- Job: the grip's centre on a long syringe. It joins the shaft to two finger rings and guides the plunger rod.
- Datum: front face, on the syringe's axis; distances run rearward.
- Shaft: tube 9.5 mm outside, 7.5 mm bore, entering from the front and ending at 8 mm.
- Rod: 4.9 mm diameter, sliding 82.5 mm along the axis and leaving at the rear.
- Thumb stem: 7.5 mm diameter; its front face lands at 17 mm when the plunger is forward.
- Finger rings: 28 mm outside, 5 mm wide, rim crowned to a 4 mm radius. Centres are at 8.5 mm, 23 mm either side of the axis. Their holes face square to the plane through both centres and the axis.
- Loads: 50 N along the axis on each ring; 5,000 N·mm of bending from the shaft.
- Steam at 134 °C. Rinse water must drain through.
- 600 a year.

The rings and shaft are joined for good, so the hub is low-carbon 304, which can be welded and brazed. It is turned to 19 mm diameter and 17 mm long, with 2 mm chamfers at both ends for the hand.

The tube's socket is 9.6 mm by 8 mm deep, leaving 0.05 mm all round for braze. Behind it a 5.0 mm bore guides the rod with 0.1 mm of play. Both are cut in one chucking, so that rod and tube share an axis. A 45° funnel from 7.5 to 5 mm leads rod and rinse water into the guide, which keeps 7.75 mm of length.

A saddle 0.5 mm deep is milled for each ring, to the rim's own crown. The ring beds on a patch about 7.4 by 3.3 mm. With 50 N acting 14 mm out, the bending stress there is about 40 MPa, before counting the weld's fillet.

CAD program (CadQuery, mm):

```python
"""Hub."""

import cadquery as cq

BRAZE_FIT = 0.1
TUBE_D = 9.5
TUBE_BORE_D, SOCKET_D, HUB_SOCKET_L, GUIDE_D = 7.5, TUBE_D + BRAZE_FIT, 8, 5
HUB_D, HUB_L, HUB_CHAMFER, HUB_SADDLE = 19, 17, 2, 0.5
RING_D = 28
RING_CROWN_R = 4
RING_OFFSET = HUB_D / 2 - HUB_SADDLE + RING_D / 2


def rim(piece, d, z):
    """The circular edge of diameter d at height z."""
    circles = piece.edges("%CIRCLE")
    return circles.filter(lambda e: abs(e.radius() - d / 2) + abs(e.Center().z - z) < 1e-4)


hub = (
    cq.Workplane("XY")
    .circle(HUB_D / 2)
    .extrude(HUB_L)
    .edges("%CIRCLE")
    .chamfer(HUB_CHAMFER)
    .faces("<Z")
    .workplane()
    .cboreHole(GUIDE_D, SOCKET_D, HUB_SOCKET_L)
)
hub = rim(hub, GUIDE_D, HUB_SOCKET_L).chamfer((TUBE_BORE_D - GUIDE_D) / 2)  # funnel for rod and rinse water

# saddles for the finger rings
ring = (
    cq.Workplane("YZ", origin=(RING_OFFSET, 0, HUB_L / 2))
    .moveTo(0, RING_D / 2 - RING_CROWN_R)
    .circle(RING_CROWN_R)
    .revolve(360, (0, 0, 0), (1, 0, 0))
)
hub = hub.cut(ring).cut(ring.mirror("YZ"))

result = hub
```
